Two of these sit at each knuckle of a prosthetic hand, one per side, and carry the turning force from a steel axle into the printed nylon cheek of the finger.

All distances run outward from the finger's middle plane. The axle is a 3.7 mm square with 0.5 mm corner radii and 0.3 mm end chamfers, and ends at 8.6 mm. The cheek runs from 5.55 to 9.3 mm and is rounded at a radius of 10 mm about the axle; its outer face is crowned, and falls to about 8.9 mm at 6.6 mm from the axle's centre. Its hole can be cut to suit your part. An M2 screw with a flat head, 5 mm across and 0.8 mm high, goes into the axle's end and must hold your part on.

In the worst case a heavy bag puts 5.3 N m on the knuckle, shared by the two sides. The outside is in view and touched by sweaty hands. The fitter must be able to see how the square lies. We need 1600 a year.

Nylon bears far less pressure than steel, so the part has to take a small square and offer the cheek a large, toothed edge. It is turned from 42CrMo4 bar, milled, broached and nickelled against sweat.

The boss is 12.3 mm across, with six lobes 1.25 mm high, and fills the cheek's depth from 5.55 to 8.4 mm. Half of 5.3 N m at a radius of about 5.5 mm is 480 N, or 80 N per lobe. That presses the nylon with about 30 MPa, acceptable for a rare load. The lobes are rounded by 0.5 mm.

A flange of 13.2 × 1 mm stops the disc on the cheek and stands up to 0.5 mm proud of its rounded face. The square hole has 0.04 mm of play and meets the axle over 2.45 mm, clear of both chamfers.

A recess 0.6 mm deep takes most of the screw head, which stands 0.2 mm proud. Two slots in the face show how the square lies. Six small blind holes sit over the lobes.

The part in build123d (millimetres):

```python
"""Hub disc."""

import functools
import math
from build123d import *

AXLE_W = 3.7
AXLE_R = 0.5
AXLE_PLAY = 0.04
LEAD_IN = 0.3
DISC_D, DISC_T = 13.2, 1
SPLINE_D = 12.3
SPLINE_ROOT_D = 9.8
FLUTE_D = 3.2
LOBE_ROUND = 0.5
DISC_HOLES, DISC_HOLE_D, DISC_HOLE_R, DISC_HOLE_DEPTH = 6, 1.3, 5.1, 0.9
DISC_SLOT_W, DISC_SLOT_FROM, DISC_SLOT_TO, DISC_SLOT_DEPTH, DISC_SLOT_ANGLE = 1, 3.6, 5.2, 0.6, 30
DISC_RECESS_D, DISC_RECESS, DISC_EDGE = 5.2, 0.6, 0.2
CHEEK_HALF = 9.4
CHEEK_IN = 5.55


def polygon(points, plane=Plane.XY):
    """A flat outline whose face looks along the plane's z."""
    turning = sum(a[0] * b[1] - a[1] * b[0] for a, b in zip(points, [*points[1:], points[0]]))
    return plane * Face(Wire.make_polygon([(*p, 0) for p in (points if turning > 0 else points[::-1])]))


def circle(d, centre=(0, 0), plane=Plane.XY):
    return plane * Face(Wire.make_circle(d / 2, Plane(origin=(*centre, 0))))


def half_section(points, plane=Plane.XY):
    """The section of a turned shape from (diameter, height) points, about the plane's z."""
    return polygon([(d / 2, z) for d, z in points], Plane(origin=plane.origin, x_dir=plane.x_dir, z_dir=-plane.y_dir))


def turn(points, plane=Plane.XY, mode=Mode.ADD):
    revolve(half_section(points, plane), Axis(plane.origin, plane.z_dir), mode=mode)


def axle_section(play=0):
    with BuildSketch() as axle:
        RectangleRounded(AXLE_W + play, AXLE_W + play, AXLE_R + play / 2)
    return axle.sketch.face()


def disc_spline(play=0):
    """The boss of a hub disc, or with a play of -0.06 the hole in a cheek, into which the boss is pressed."""
    with BuildSketch() as spline:
        Circle((SPLINE_D + play) / 2)
        with PolarLocations((SPLINE_ROOT_D + FLUTE_D) / 2, DISC_HOLES, 180 / DISC_HOLES):
            Circle((FLUTE_D - play) / 2, mode=Mode.SUBTRACT)
        fillet([v for v in spline.vertices() if abs(v.Y) > 0.1 and abs(math.hypot(v.X, v.Y) - (SPLINE_D + play) / 2) < 0.001], LOBE_ROUND + play / 2)
    return spline.sketch.face()


@functools.cache
def make_hub_disc():
    face = Plane.XY.offset(CHEEK_HALF)
    with BuildPart() as disc:
        turn([(0, CHEEK_HALF - DISC_T), (DISC_D, CHEEK_HALF - DISC_T), (DISC_D, CHEEK_HALF - DISC_EDGE), (DISC_D - 2 * DISC_EDGE, CHEEK_HALF), (0, CHEEK_HALF)])
        extrude(Pos(0, 0, CHEEK_IN) * disc_spline(), amount=CHEEK_HALF - DISC_T - CHEEK_IN, dir=(0, 0, 1))
        chamfer(disc.faces().sort_by(Axis.Z)[0].edges(), LEAD_IN)
        extrude(axle_section(AXLE_PLAY), amount=CHEEK_HALF, dir=(0, 0, 1), mode=Mode.SUBTRACT)
        chamfer(disc.faces().sort_by(Axis.Z)[0].inner_wires()[0].edges(), LEAD_IN)
        extrude(circle(DISC_RECESS_D, plane=face), amount=-DISC_RECESS, mode=Mode.SUBTRACT)
        with BuildSketch(face):
            with PolarLocations(DISC_HOLE_R, DISC_HOLES):
                Circle(DISC_HOLE_D / 2)
        extrude(amount=-DISC_HOLE_DEPTH, mode=Mode.SUBTRACT)
        with BuildSketch(face):
            with PolarLocations((DISC_SLOT_FROM + DISC_SLOT_TO) / 2, 2, DISC_SLOT_ANGLE):
                SlotCenterToCenter(DISC_SLOT_TO - DISC_SLOT_FROM, DISC_SLOT_W)
        extrude(amount=-DISC_SLOT_DEPTH, mode=Mode.SUBTRACT)
    return disc.part


result = make_hub_disc()
```
